A laser scanner hangs in the tip of a boom high on a driverless truck, and its cap looks out of the open end. The cap needs a shield against knocks from racks and hanging goods. y runs forwards, so the open end faces −y; z is height above the floor.

- The boom is an inverted channel, 120 mm wide outside, top at z 2,244. It ends at y −26, where its sides reach down to z 2,144.
- The scanner's cap is 76 mm across, centred at z 2,166, with its face at y −10.
- The scanner tilts by up to 28° about y 50, z 2,168. The cap's lower edge then comes out to y −22.
- At full tilt its beam crosses y −26 at about z 2,097 and must stay free.
- One for each truck.

The shield has to cover a cap that reaches down to z 2,128, yet stay above a beam that crosses at z 2,097. I end it at z 2,111: 17 mm below the cap and about 14 mm above the beam.

A flat plate across the channel's end is enough. The tilted cap comes to y −22 and the plate begins at y −26, so 4 mm remain. A dished shield would give more room, but nothing needs it.

The plate is 120 mm wide and 133 high, cut from 4 mm S235. It is welded to the channel's top and sides, and so also stops the open end from spreading when it is struck. The upper corners have an 8 mm radius, the lower ones 38 mm, so no sharp corner hangs below the boom. It is coated together with the boom.

The model, in CadQuery:

```python
"""Boom guard, drawn flat: y here is the height above the floor, and z runs rearward from the channel's end."""

import cadquery as cq

BRACKET_SHEET = 4
BOOM_HALF = 60
BOOM_TOP = 2244

guard = (
    cq.Workplane("XY", origin=(0, 2111, 0))
    .box(2 * BOOM_HALF, BOOM_TOP - 2111, BRACKET_SHEET, centered=(True, False, False))
    .edges("|Z and <Y")
    .fillet(38)
    .edges("|Z and >Y")
    .fillet(8)
)

result = guard
```
